House the worm drive that tilts a water monitor's nozzle. 60 a year.

Datum: wheel axis at the mounting face; x toward the worm, z outward, in mm.
- Mounting ring: M6 threads at (±9, ±21), 6 mm pins at (0, ±21), and a bush 23 across that stands out 9.
- Worm wheel: 105.5 across, teeth from z = 14 to 30, hub from 10.2 to 40.
- A 10 mm pin in the wheel, at radius 37, ends at z = 5. It must stop the wheel after 86° of travel, centred on +y.
- Worm axis: x = 62.2, z = 22, along y. Bearings 15 × 32 × 9 end at y = 38 and −58. A 22 × 6 seal lies beyond the first.
- Gearmotor face at y = −58, with M5 screws 28 to each side of the worm's axis in x and 15 in z.
- Up to 136 N m at the wheel; 2.7 kN along the worm.
- Spray and grit. The wheel goes in from outside.

Worm and wheel need their centre distance held closely, so both seats are cut in one block, milled from 6061-T6 plate and powder-coated. At 60 a year a casting would still need all these cuts.

The case is 44 mm deep. A 108 mm pocket clears the wheel by about 1 mm, inside a 9 mm wall that thins to 4 mm where the plane of the motor's face cuts it flat. Its rim has five M4 threads for a cover. The 10 mm floor has holes for bush, screws and pins. The two pins pass the torque on: 136 N m / 42 mm = 3.2 kN each.

A curved slot in the floor, 10.6 mm wide and 6 mm deep, takes the stop pin and leaves 4 mm of floor beneath it.

Beside the pocket a block holds the worm. Its bore is 32 mm from the motor's face inward, so worm and bearings enter from there. The far seat is tighter, and behind it the bore narrows to 22 mm for the seal.

CAD program (CadQuery, mm):

```python
"""Gear case."""

import math
import cadquery as cq

TIGHT = 0.015
COARSE = {3: 0.5, 4: 0.7, 5: 0.8, 6: 1, 8: 1.25, 10: 1.5, 12: 1.75, 16: 2, 20: 2.5}
CLEAR = {3: 3.4, 4: 4.5, 5: 5.5, 6: 6.6, 8: 9, 10: 11, 12: 13.5, 16: 18, 20: 21}
SHORT_TAP = 8
MOTOR_TAP = 10
LIFT_CENTRES = 62.2
WORM_BACK = 38
WORM_FACE = 58
WORM_WALL = 8
WORM_RELIEF = 25
WORM_BRG = (15, 32, 9)  # 7002, face to face
WORM_SEAL = (12, 22, 6)  # DIN 3760, on the tail. It goes in last: through its bore a tube backs the bearing's inner ring while the worm is pressed in
GEARMOTOR_SCREWS = [(x, y) for x in (-15, 15) for y in (-28, 28)]
ELEVATION_MAX = 85
TRUNNION_BUSH = 23
CASE_D = 126
CASE_T = 44
CASE_FLOOR = 10
CASE_POCKET = 108
CASE_BLOCK = 68
COVER_PCD = 117
CASE_SCREWS = [(x, y) for x in (-9, 9) for y in (-21, 21)]
CASE_PINS = [(0, y) for _, y in CASE_SCREWS[:2]]
CASE_PIN_D = 6
LIFT_OVERRUN = 0.5
LIFT_STOP_R = 37
LIFT_STOP_D = 10
STOP_SLOT_W = 10.6
STOP_SLOT_DEPTH = 6
STOP_SLOT_HALF = ELEVATION_MAX / 2 + LIFT_OVERRUN - math.degrees((STOP_SLOT_W - LIFT_STOP_D) / 2 / LIFT_STOP_R)
WORM_TAIL_SEAT = WORM_BRG[1] - TIGHT


def sink(plane, d, depth, places=((0, 0),)):
    """Holes that go down from each place."""
    return plane.pushPoints(places).circle(d / 2).extrude(-depth)


def pilot_depth(d, depth):
    return depth + 2 * COARSE[d]


def tap(plane, d, depth, places):
    """Blind threads that go down from each place, with the tap drill's hole under them."""
    pilot = sink(plane, round(d - COARSE[d], 1), pilot_depth(d, depth), places)
    return sink(plane, d, depth, places).union(pilot)


def circle_of(pcd, count, start=0):
    return [polar(pcd / 2, start + k * 360 / count) for k in range(count)]


def polar(r, degrees):
    return r * math.cos(math.radians(degrees)), r * math.sin(math.radians(degrees))


COVER_SCREWS = circle_of(COVER_PCD, 6)[1:]


def worm_bore():
    """Seats of bearings and seal, in the gear case."""
    face = cq.Workplane("XZ", origin=(LIFT_CENTRES, -WORM_FACE, CASE_T / 2))
    tail = cq.Workplane("XZ", origin=(LIFT_CENTRES, WORM_BACK, CASE_T / 2))
    return (
        sink(face, WORM_TAIL_SEAT, WORM_FACE + WORM_BACK)
        .union(sink(face, WORM_BRG[1], WORM_FACE + WORM_BACK - WORM_BRG[2]))
        .union(sink(tail, WORM_RELIEF, 1))
        .union(sink(tail, WORM_SEAL[1], 30))
    )


def case_blank():
    r = CASE_D / 2
    near, far, back = LIFT_CENTRES - CASE_BLOCK / 2, LIFT_CENTRES + CASE_BLOCK / 2, WORM_BACK + WORM_WALL
    return (
        cq.Workplane("XY")
        .moveTo(-math.sqrt(r**2 - WORM_FACE**2), -WORM_FACE)
        .lineTo(far, -WORM_FACE)
        .lineTo(far, 16 - WORM_FACE)
        .lineTo(far - 11, 30 - WORM_FACE)
        .lineTo(far - 11, back)
        .lineTo(math.sqrt(r**2 - back**2), back)
        .threePointArc((-r, 0), (-math.sqrt(r**2 - WORM_FACE**2), -WORM_FACE))
        .close()
        .extrude(CASE_T)
        .edges("|Z")
        .filter(lambda e: e.Center().x > near and e.Center().y > 1 - WORM_FACE)
        .fillet(10)
    )


def stop_slot():
    inner, outer = LIFT_STOP_R - STOP_SLOT_W / 2, LIFT_STOP_R + STOP_SLOT_W / 2
    start, end = 90 - STOP_SLOT_HALF, 90 + STOP_SLOT_HALF
    sx, sy = polar(LIFT_STOP_R, start)
    ex, ey = polar(LIFT_STOP_R, end)
    sdx, sdy = polar(STOP_SLOT_W / 2, start - 90)
    edx, edy = polar(STOP_SLOT_W / 2, end + 90)
    return (
        cq.Workplane("XY", origin=(0, 0, CASE_FLOOR))
        .moveTo(*polar(outer, start))
        .threePointArc((0, outer), polar(outer, end))
        .threePointArc((ex + edx, ey + edy), polar(inner, end))
        .threePointArc((0, inner), polar(inner, start))
        .threePointArc((sx + sdx, sy + sdy), polar(outer, start))
        .close()
        .extrude(-STOP_SLOT_DEPTH)
    )


top = cq.Workplane("XY", origin=(0, 0, CASE_T))
floor = cq.Workplane("XY", origin=(0, 0, CASE_FLOOR))
motor_face = cq.Workplane("XZ", origin=(LIFT_CENTRES, -WORM_FACE, CASE_T / 2))

result = (
    case_blank()
    .cut(sink(top, CASE_POCKET, CASE_T - CASE_FLOOR))
    .cut(sink(floor, TRUNNION_BUSH, CASE_FLOOR))
    .cut(sink(floor, CLEAR[6], CASE_FLOOR, CASE_SCREWS))
    .cut(sink(floor, CASE_PIN_D, CASE_FLOOR, CASE_PINS))
    .cut(stop_slot())
    .cut(tap(top, 4, SHORT_TAP, COVER_SCREWS))
    .cut(worm_bore())
    .cut(tap(motor_face, 5, MOTOR_TAP, [(y, x) for x, y in GEARMOTOR_SCREWS]))
)
```
